Design the tyre for the drive wheels of a 3 kg cleaning robot, two per robot, so 600,000 a year.

It goes on a smooth ABS hub, 18 mm wide. The hub's radius is 29 mm at the inboard edge and 28.7 mm at the outboard edge. The axle runs 33 mm above the floor, which sets the rolling radius. The wheel well's roof is 33.9 mm above the axle. Beyond the hub's inboard edge there is 1.7 mm of room at the well's mouth, narrowing to 1.1 mm at its roof, and there is 1 mm beyond the outboard one.

Each wheel normally carries about 13 N, and for moments all 30 N. The drive gives up to 0.5 N m. The wheel must grip tiles, wood and short carpet, and pull itself over door sills of 12 mm without marking the floor.

Grip on both smooth floors and sill edges calls for a soft tread with edges of its own. I choose TPE, in a grade made to bond to ABS, moulded straight onto the hub. At 0.5 N m the joint carries 17 N on 3,260 mm², only 0.005 MPa, so the bond holds without keys.

A closed band reaches to a radius of 31.3 mm, which leaves at least 2.3 mm of rubber over the hub. On it stand block lugs 1.7 mm high, up to the 33 mm that the ride height needs. The roof stays 0.9 mm away.

There are two rows of 36 lugs, each 4.1 mm long round the wheel and 9 mm wide. The rows are staggered by half a pitch, so one row has a lug on the floor while the other has a gap, and a sill's edge soon finds a lug to bear on. The rows meet in the middle, and the mould parts there. With a groove between them, even one of 1.2 mm, the steel that fills it would be caught behind the lugs, over their full 1.7 mm height, when the mould's halves open along the axle. The outer edges are bevelled by 0.9 mm, so the wheel turns on carpet without digging in. Nothing stands out beyond the hub's width.

CAD program (build123d, mm):

```python
"""Tyre. Moulded over the hub, with two staggered rows of block lugs."""

import math
from build123d import *

TYRE_R = 33
TYRE_W = 18
HUB_R = 29
LUG_COUNT = 36
LUG_H = 1.7


def grown(points, grow):
    """Corners (x, y, radius) of an outline that is moved outward by grow."""
    spots, out = [Vector(*p[:2]) for p in points], []
    hand = math.copysign(1, sum(a.cross(b).Z for a, b in zip(spots, spots[1:] + spots[:1])))
    for k, p in enumerate(spots):
        a, b = (p - spots[k - 1]).normalized(), (spots[(k + 1) % len(spots)] - p).normalized()
        q = p + Vector((a + b).Y, -(a + b).X) * (hand * grow / (1 + a.dot(b)))
        r = points[k][2] if len(points[k]) > 2 else 0
        out.append((q.X, q.Y, r and max(r + grow * math.copysign(1, hand * a.cross(b).Z), 0.2)))
    return out


def outline(points, z=0.0, grow=0.0):
    """A wire of lines and corner radii at height z."""
    corners = grown(points, grow)
    spots, ends, edges = [Vector(x, y, z) for x, y, _ in corners], [], []
    for k, p in enumerate(spots):
        a, b, r = (spots[k - 1] - p).normalized(), (spots[(k + 1) % len(spots)] - p).normalized(), corners[k][2]
        half = math.radians(a.get_angle(b)) / 2
        ends.append((p + a * (r / math.tan(half)), p + (a + b).normalized() * (r / math.sin(half) - r), p + b * (r / math.tan(half))) if r else (p, None, p))
    for k, (start, middle, end) in enumerate(ends):
        if middle is not None:
            edges.append(Edge.make_three_point_arc(start, middle, end))
        if (ends[(k + 1) % len(ends)][0] - end).length > 1e-5:
            edges.append(Edge.make_line(end, ends[(k + 1) % len(ends)][0]))
    return Wire(edges)


def sketch(points, z=0.0, grow=0.0):
    return Face(outline(points, z, grow))


def section(points, inset=0.0):
    """A sketch (r, z) to revolve about z; what lies on the axis stays there."""
    return Plane.XZ * sketch([(p[0] and q[0], *q[1:]) for p, q in zip(points, grown(points, -inset))])


HUB_RIM_R = HUB_R - 0.3

base, row = TYRE_R - LUG_H, TYRE_W / 2         # the rows meet in the middle, where the mould parts
with BuildPart() as tyre:
    for z, turn in ((0, 0), (TYRE_W - row, 180 / LUG_COUNT)):
        with BuildSketch(Plane.XY.offset(z)):
            with PolarLocations(TYRE_R - 1, LUG_COUNT, turn):
                Rectangle(3, 4.1)
        extrude(amount=row)
    revolve(section([(HUB_R, 0), (TYRE_R - 0.9, 0), (TYRE_R, 1.6), (TYRE_R, TYRE_W - 1.6), (TYRE_R - 0.9, TYRE_W), (HUB_R, TYRE_W)]), Axis.Z, mode=Mode.INTERSECT)
    revolve(section([(HUB_R, 0), (base, 0), (base, TYRE_W), (HUB_RIM_R, TYRE_W)]), Axis.Z)

result = tyre.part
```
